We need 1,500 a year of the piece that carries a NEMA 23 stepper on the end of a linear slide's frame, indoors. Taking the frame's underside and mid-width as datum, the motor's axis is 45 mm up, with a 38.1 mm pilot 1.6 mm high and four M4 x 12 screws on a 47.14 mm square that enter from the motor's side through its 5 mm flange, while the frame's end is 80 x 20 mm with M5 threads 16 mm deep at 10 mm height, ±10 and ±30 mm across, and 3 mm dowels standing out 4 mm at 17 mm height, ±32.5 mm across. A 20 mm coupling passes through the middle and centres the motor before it is tightened, two steel bars stop on the inner face at ±25 mm across, 13.7 to 17.7 mm up, the motor weighs 0.6 kg and gives 1.26 N m, only the frame may touch the bed, and the whole must stay under 85 mm high.

The plate's real job is to put the motor on the screw's axis. I mill it from 6061 flat bar, with inner face, pilot bore, dowel holes and motor threads from one set-up, and anodise it black.

The pilot bore is 38.2 mm. That 0.1 mm of play lets the coupling centre the motor; a close fit would fight it. The bore goes right through, so the coupling passes with 9 mm to spare all round. The dowel holes are reamed to 3.04 mm, 4.5 mm deep, and slip over the pins.

At 10 mm thick the plate gives the M4 screws 7 mm of thread and sinks the M5 heads in 5.2 mm counterbores with 4.8 mm left under them. M5 x 16 screws then enter the frame by 11.2 mm. The top edge at 73 mm leaves 2.4 mm above the upper motor threads. The lower edge starts 0.5 mm up, clear of the bed.

CAD program (CadQuery, mm):

```python
"""Motor plate."""

from math import radians, tan
import cadquery as cq

WIDTH = 80
AXIS_Z = 45
EDGE = 0.3  # broken edges and the mouths of small holes
LEAD_IN = 0.5  # mouths of bores
CORNER_R = 0.6
CLEARANCE = {3: 3.4, 4: 4.5, 5: 5.5}
DRILL_POINT = 140
DOWEL_D = 3
DOWEL_Y = 32.5
DOWEL_SLIP_D = DOWEL_D + 0.04
DOWEL_DRILL = 2.8
DOWEL_RUN_ON = 0.7
DOWEL_SLIPPED = 4.5
PLATE_DOWEL_Z = 17
CORE_YS, CORE_Z = (-30, -10, 10, 30), 10
CORE_THREAD = 5
MOTOR_PLATE_T, MOTOR_PLATE_H, MOTOR_PLATE_R = 10, 73, 3
PLATE_CBORE_D = 9.5
PLATE_CBORE_DEPTH = 5.2
PLATE_LIFT = 0.5  # only the base touches the bench
MOTOR_HOLES = 47.14
MOTOR_THREAD = 4
PILOT_D = 38.1
PILOT_BORE = PILOT_D + 0.1  # takes a pilot of up to 38.15, and lets the coupling centre the motor


def turned(outline):
    """A solid of revolution about z from (radius, z) points."""
    return cq.Workplane("XZ").polyline(outline).close().revolve(360, (0, 0), (0, 1))


def drill_tip(d):
    return d / 2 / tan(radians(DRILL_POINT / 2))


def plain_hole(d, depth, mouth=EDGE, far_mouth=0):
    """What a hole takes away, from z = 0 down, with its chamfers."""
    far = [(d / 2, far_mouth - depth), (d / 2 + far_mouth, -depth)] if far_mouth else [(d / 2, -depth)]
    return turned([(0, 0), (d / 2 + mouth, 0), (d / 2, -mouth), *far, (0, -depth)])


def blind_hole(d, depth, drill, drilled):
    """A tapped or reamed hole, and the drilled one that runs on below it."""
    return turned([(0, 0), (d / 2 + EDGE, 0), (d / 2, -EDGE), (d / 2, -depth), (drill / 2, -depth), (drill / 2, -drilled), (0, -drilled - drill_tip(drill))])


def dowel_hole(d, depth, run_on=DOWEL_RUN_ON):
    return blind_hole(d, depth, DOWEL_DRILL, depth + run_on)


def counterbored_hole(d, depth, cbore_d, cbore_depth):
    return turned([(0, 0), (cbore_d / 2 + EDGE, 0), (cbore_d / 2, -EDGE), (cbore_d / 2, -cbore_depth), (d / 2, -cbore_depth), (d / 2, -depth), (0, -depth)])


def facing(x, way):
    """The workplane across the stage at x that looks along way (1 or -1); its second coordinate is the height."""
    return cq.Workplane(cq.Plane(origin=(x, 0, 0), xDir=(0, way, 0), normal=(way, 0, 0)))


def placed(hole, points):
    """The hole at each of the points on a workplane's stack."""
    return points.eachpoint(lambda loc: hole.val().moved(loc), True)


def plate(thickness, height, top_r, way):
    """A plate that closes the base: its inner face is x = 0, and its outer face looks along way."""
    body = (
        facing(0, way)
        .center(0, (height + PLATE_LIFT) / 2)
        .rect(WIDTH, height - PLATE_LIFT)
        .extrude(thickness)
        .edges("|X and >Z").fillet(top_r)
        .edges("|X and <Z").fillet(CORNER_R)
        .faces("|X").edges().chamfer(EDGE)
    )
    screws = placed(
        counterbored_hole(CLEARANCE[CORE_THREAD], thickness, PLATE_CBORE_D, PLATE_CBORE_DEPTH),
        facing(way * thickness, way).pushPoints([(y, CORE_Z) for y in CORE_YS]),
    )
    # The dowels put the plate's bore on the screw's axis
    dowels = placed(
        dowel_hole(DOWEL_SLIP_D, DOWEL_SLIPPED),
        facing(0, -way).pushPoints([(DOWEL_Y, PLATE_DOWEL_Z), (-DOWEL_Y, PLATE_DOWEL_Z)]),
    )
    return body.cut(screws).cut(dowels)


# NEMA 23 face: a bore for the 38.1 pilot, and four tapped holes
motor_face = facing(-MOTOR_PLATE_T, -1)
pilot = placed(
    plain_hole(PILOT_BORE, MOTOR_PLATE_T, LEAD_IN, LEAD_IN),
    motor_face.pushPoints([(0, AXIS_Z)]),
)
motor_screws = placed(
    plain_hole(MOTOR_THREAD, MOTOR_PLATE_T, EDGE, EDGE),
    motor_face.pushPoints([(y, AXIS_Z + z) for y in (-MOTOR_HOLES / 2, MOTOR_HOLES / 2) for z in (-MOTOR_HOLES / 2, MOTOR_HOLES / 2)]),
)

result = plate(MOTOR_PLATE_T, MOTOR_PLATE_H, MOTOR_PLATE_R, -1).cut(pilot).cut(motor_screws)
```
